- Upper case of a hand-held roughness tester, used in oil mist and dust. 3,000 a year.
- Datum: case centre on the work; x rearward, y across, z up. Room: 159 x 65 x 55 mm.
- Base plate, 135.5 x 52.5, closes the underside from z 2.6.
- Circuit board, top at z 40.1, to be held down at (-61, -20), (-61, 16), (61, -2) and (61, 16). Screws of 2.9 mm rise there to z 46.
- Display frame at x = y = 0: flange 55.5 x 35 x 1.1, body 52 x 31.5 x 2.6, top z 47.75.
- Key film, 0.25 thick, flush on top: x ±62.5, y -22 to 17.5, swelling to 22.5 beside the display. Keys sink 0.4.
- Key stems, 3 mm: x ±37.5 and ±51.5, y -11 and 0.
- Front: pickup channel, 12.5 wide, 12 high.
- Rear: upright leg plate on M3 threads, y ±9, z 27; 20 N upward.
- +y side: Micro-USB B plug at x 48, z 37.2.

One part has to close the case, clamp the board and carry display, film and leg. At 3,000 a year a mould pays, so it is injection moulded in ABS with walls of about 2 mm. All sides lean inward for draft; the ends lose 1.5 mm each over 45 mm of height.

The far side swells 5 mm beside the display. Without that, the film would end at y 17.5, exactly on the display flange's edge, and leave the joint open.

Four 6 mm bosses come down to z 40.1 and press on the board. Their 2.3 mm pilots are 6.4 mm deep, so the screws bite 5.9 mm and stop short of the bottom.

Under each group of four keys the top is relieved by 0.6 mm, which lets the film sink 0.4 mm. A ledge under the display opening brings the flange's seat back to 1.5 mm thick.

The drafted rear wall gets an upright face for the leg, and pads behind the two 4 mm insert holes give the M3 inserts their full length.

With no cable in, a bare USB opening of 12 x 9 mm would let oil mist and dust in to the board, so a plug of nitrile rubber shuts it. The plug is a piece of its own, asked of its designer: 12.4 x 9.4 mm where it fills the opening, which draft widens to 12.1 x 9.1 mm, with a 14 x 11 mm flange outside and a lip that snaps behind the wall, here 2.2 mm thick. The board's edge stands only 1 mm behind that wall, so the lip is 0.7 mm thick and 0.5 mm high, and the plug's back is hollow to clear the USB socket.

A loose plug would soon be lost, and the hole would stand open again. A strap therefore ties it to the case: its 2.2 mm stud, with a 3 mm head, is pulled into a 2 mm hole below the opening, at z 27, before the case is closed. The open plug hangs there, clear of the cable.

CAD program (CadQuery, mm):

```python
"""Shell."""

import math
import cadquery as cq

LENGTH, WIDTH, HEIGHT, RIM_Z, WALL = 140, 57, 48, 3, 2
CORNER_R, EDGE_R = 4, 3
TOP_L, TOP_NEAR, TOP_FAR = 137, -27, 22.5
BULGE, BULGE_L = 5, 96
PANEL_L, PANEL_NEAR, PANEL_FAR, PANEL_R, PANEL_T = 125, -22, 17.5, 2, 0.25
PANEL_Z = HEIGHT - PANEL_T
CEILING_Z = PANEL_Z - WALL
NOTCH_W, NOTCH_TOP_W, NOTCH_Z = 12.5, 11, 13.5
KEY_RECESS, KEY_RECESS_H, BUTTON_HOLE_D = (29, 25, 2), 0.6, 4.5  # room for the film to flex under each group of four pads
KEY_XS, KEY_YS = (37.5, 51.5), (-11, 0)
KEYS = [(side * x, y) for side in (-1, 1) for x in KEY_XS for y in KEY_YS]
BEZEL_STEPS, BEZEL_GAP = [(55.5, 35, 1.1), (52, 31.5, 2.6)], 0.15  # length, width and depth of the display frame's flange and body
CASE_SCREWS = [(-61, -20), (-61, 16), (61, -2), (61, 16)]
BOSS_D = 6
PILOT_D = 2.3
USB_X, USB_Z, USB_L, USB_H = 48, 37.2, 12, 9  # opening for a Micro-USB B plug
STRAP_Z, STRAP_HOLE_D = 27, 2  # holds the strap of the rubber plug that shuts the opening
SEAT_W, SEAT_Z, INSERT_Z, INSERT_YS, INSERT_X, INSERT_D = 34, 41, 27, (-9, 9), 65.7, 4  # M3 accessory holes
BOARD_FAR = 20.3
BOARD_TOP = 40.1
LEG_X = LENGTH / 2


def level(z):
    """A horizontal workplane at a height."""
    return cq.Workplane("XY", origin=(0, 0, z))


def rounded(length, width, radius):
    """A rounded rectangle."""
    return cq.Sketch().rect(length, width).vertices().fillet(radius)


def plan(z, length, near, far, bulge, radius):
    """An outline from above: a rounded rectangle whose far side swells beside the display."""
    x, end, r = length / 2, BULGE_L / 2, radius
    outline = (
        level(z)
        .moveTo(-end, far)
        .lineTo(r - x, far)
        .tangentArcPoint((-r, -r))
        .lineTo(-x, near + r)
        .tangentArcPoint((r, -r))
        .lineTo(x - r, near)
        .tangentArcPoint((r, r))
        .lineTo(x, far - r)
        .tangentArcPoint((-r, r))
        .lineTo(end, far)
        .bezier([(0.75 * end, far), (0.5 * end, far + bulge), (0, far + bulge)], includeCurrent=True)
        .bezier([(-0.5 * end, far + bulge), (-0.75 * end, far), (-end, far)], includeCurrent=True)
        .wire()
        .val()
    )
    # the two halves of the swell become one curve
    return cq.Face.makeFromWires(outline).clean().outerWire()


def case_body(inset, top):
    """The case as a solid, set in from its skin."""
    rim = plan(RIM_Z, LENGTH - 2 * inset, inset - WIDTH / 2, WIDTH / 2 - inset, 0, CORNER_R - inset)
    roof = plan(top, TOP_L - 2 * inset, TOP_NEAR + inset, TOP_FAR - inset, BULGE, CORNER_R - inset)
    body = cq.Workplane(obj=cq.Solid.makeLoft([rim, roof], True).clean())
    return body.faces(">Z").edges().fillet(EDGE_R - inset)


def pickup_notch():
    return (
        cq.Workplane("YZ", origin=(-LENGTH / 2 - 3, 0, 0))
        .polyline([(-NOTCH_W / 2, RIM_Z), (NOTCH_W / 2, RIM_Z), (NOTCH_TOP_W / 2, NOTCH_Z), (-NOTCH_TOP_W / 2, NOTCH_Z)])
        .close()
        .extrude(8)
        .edges("|X and >Z")
        .fillet(2)
    )


def usb_opening(length):
    return (
        cq.Workplane("ZX", origin=(USB_X, BOARD_FAR, USB_Z))
        .placeSketch(rounded(USB_H, USB_L, 2))
        .extrude(length, taper=-1)
    )


def strap_hole(length):
    """For the stud of the rubber plug's strap, below the USB opening"""
    return cq.Workplane("ZX", origin=(USB_X, BOARD_FAR, STRAP_Z)).circle(STRAP_HOLE_D / 2).extrude(length)


def leg_seat():
    """An upright face for the leg on the drafted rear wall"""
    return (
        cq.Workplane("YZ", origin=(LEG_X, 0, 0))
        .polyline([(-SEAT_W / 2, RIM_Z), (SEAT_W / 2, RIM_Z), (SEAT_W / 2 - 2, SEAT_Z), (2 - SEAT_W / 2, SEAT_Z)])
        .close()
        .extrude(-WALL)
    )


shell = case_body(0, HEIGHT).union(leg_seat()).cut(case_body(WALL, CEILING_Z))

boss_h = CEILING_Z - BOARD_TOP + 0.5
boss = cq.Solid.makeCone(BOSS_D / 2, BOSS_D / 2 + boss_h * math.tan(math.radians(1)), boss_h)
shell = shell.union(level(BOARD_TOP).pushPoints(CASE_SCREWS).eachpoint(lambda loc: boss.moved(loc), True))
shell = (
    shell.edges()
    .filter(lambda e: e.geomType() == "CIRCLE" and abs(e.Center().z - CEILING_Z) < 0.01 and e.radius() > BOSS_D / 2)
    .fillet(0.5)
)
shell = shell.cut(level(BOARD_TOP).pushPoints(CASE_SCREWS).circle(PILOT_D / 2).extrude(6.4))

# pads behind the inserts
pad_h = CEILING_Z - INSERT_Z + 4.2
pad_growth = 2 * pad_h * math.tan(math.radians(0.6))
for y in INSERT_YS:
    shell = shell.union(
        cq.Workplane("XY", origin=(INSERT_X + 1.2, y, INSERT_Z - 4))
        .rect(2.4, 8)
        .workplane(offset=pad_h)
        .rect(2.4 + pad_growth, 8 + pad_growth)
        .loft(ruled=True)
    )
shell = shell.cut(
    cq.Workplane("YZ", origin=(LEG_X, 0, 0))
    .pushPoints([(y, INSERT_Z) for y in INSERT_YS])
    .circle(INSERT_D / 2)
    .extrude(-5)
)

# recess for the overlay
overlay = plan(HEIGHT, PANEL_L + 0.4, PANEL_NEAR - 0.2, PANEL_FAR + 0.2, BULGE, PANEL_R + 0.2)
shell = shell.cut(cq.Workplane(obj=overlay).toPending().extrude(-PANEL_T))

# ledge for the display frame
ledge_l, ledge_w = [size + WALL for size in BEZEL_STEPS[0][:2]]
shell = shell.union(
    cq.Workplane("YX", origin=(0, 0, CEILING_Z))
    .placeSketch(rounded(ledge_w, ledge_l, 2))
    .extrude(0.6, taper=5)
)
for length, width, depth in BEZEL_STEPS:
    shell = shell.cut(
        level(PANEL_Z)
        .placeSketch(rounded(length + 2 * BEZEL_GAP, width + 2 * BEZEL_GAP, 1))
        .extrude(-depth)
    )

shell = shell.cut(
    level(PANEL_Z)
    .pushPoints([(side * sum(KEY_XS) / 2, sum(KEY_YS) / 2) for side in (-1, 1)])
    .placeSketch(rounded(*KEY_RECESS))
    .extrude(-KEY_RECESS_H)
)
shell = shell.cut(level(PANEL_Z).pushPoints(KEYS).circle(BUTTON_HOLE_D / 2).extrude(-WALL))
shell = shell.cut(pickup_notch()).cut(usb_opening(8)).cut(strap_hole(8))

result = shell
```
